- Closes the connector box behind a robot's base and carries all its sockets. 300 a year.
- Datum: centre of the box's machined face, x across and y up. The face is 180 × 170 mm; its mouth is 136 × 120 with 12 mm corners.
- Eight M5 threads in the face: x = -79, 0, 79 with y = -72, 0, 72, except the centre. A foam gasket lies between, held to 2 mm by spacer rings.
- To carry from outside: four M23 motor sockets (M20x1.5 thread, 24 mm hexagon); one signal socket (52.4 mm body, four M4 on a 49.2 square, 57 mm backshell behind); a battery holder (31 mm barrel, two M4 46 apart); two M16x1 air unions.
- To carry inside: a 64 × 44 mm board on M3 standoffs, 56 × 36 apart, and an M5 earth screw.
- Everything behind the plate must pass the mouth. IP54; plugs are pulled by hand.

The job is to fit nine devices inside a 136 × 120 mm mouth and still seal round it. A flat laser-cut plate of DC01, 176 × 164 × 4 mm, overlaps the face by at least 20 mm round the mouth.

The thickness lets the plate be its own nut. M20x1.5 gets 2.7 turns, M16x1 four and M4 nearly six, so no loose nuts are needed behind it. The threads are drilled and tapped after cutting. All of them run through into the box and would let water creep in, so liquid sealant goes on each; the steel under the earth lug stays free of it and of paint.

The signal socket's 53.5 mm hole sits at (35, -27), where its 57 mm backshell still clears the mouth by 4.5 mm. The motor sockets stand on a 34 mm square about (-35, -26), which leaves 6 mm between the corners of their hexagons; the earth screw uses the free spot at the centre. The board goes above them, the battery at (47, 34), and the air unions in the strip between.

The part in FreeCAD (millimetres):

```python
"""Socket plate. z = 0 is its back, 2 mm outside the box's machined face; z points outward."""

import FreeCAD as App
import Part
from FreeCAD import Vector

CLEARANCE = {3: 3.4, 4: 4.5, 5: 5.5, 6: 6.6, 8: 9, 10: 11, 12: 13.5}
PLATE, PLATE_SHEET = (176, 164), 4
BOARD_HOLES = (56, 36)
BOARD_AT = (-33, 32)
SOCKET_AT = (35, -27)
SOCKET_SQUARE = (63.5, 49.2)
SOCKET_HOLE = 53.5
POWER_AT = (-35, -26)
POWER_SPACING = 34
POWER_THREAD = 20
BATTERY_AT = (47, 34)
BATTERY_BARREL = 31
EARTH_SCREW = 5
AIR_INLETS = [(14, 20), (14, 46)]
UNION = 16


def square(width, height=None, about=(0, 0)):
    return [(about[0] + a * width / 2, about[1] + b * (height or width) / 2) for a, b in ((1, 1), (-1, 1), (-1, -1), (1, -1))]


PLATE_SCREWS = [(x, y) for x in (-79, 0, 79) for y in (-72, 0, 72) if x or y]
SOCKET_SCREWS, POWER_PLACES = square(SOCKET_SQUARE[1], about=SOCKET_AT), square(POWER_SPACING, about=POWER_AT)
BATTERY_SCREWS = [(BATTERY_AT[0], BATTERY_AT[1] + y) for y in (-23, 23)]


def drills(places, d):
    """Cylinders of diameter d that pass right through the plate."""
    return [Part.makeCylinder(d / 2, PLATE_SHEET + 2, Vector(x, y, -1)) for x, y in places]


PLATE_HOLES = {
    "socket screws": (SOCKET_SCREWS, 4),
    "battery screws": (BATTERY_SCREWS, 4),
    "standoffs": (square(*BOARD_HOLES, BOARD_AT), 3),
    "earth": ([POWER_AT], EARTH_SCREW),
    "power sockets": (POWER_PLACES, POWER_THREAD),
    "air inlets": (AIR_INLETS, UNION),
}


def plate_blank():
    blank = Part.makeBox(*PLATE, PLATE_SHEET, Vector(-PLATE[0] / 2, -PLATE[1] / 2, 0))
    corners = [e for e in blank.Edges if abs(e.BoundBox.ZLength - PLATE_SHEET) < 0.01]
    blank = blank.makeFillet(8, corners)
    openings = drills(PLATE_SCREWS, CLEARANCE[5])
    openings += drills([SOCKET_AT], SOCKET_HOLE)
    openings += drills([BATTERY_AT], BATTERY_BARREL + 1)
    return blank.cut(openings)


plate = plate_blank()
plate = plate.cut([tool for places, d in PLATE_HOLES.values() for tool in drills(places, d)])

result = plate
Part.show(result)
```
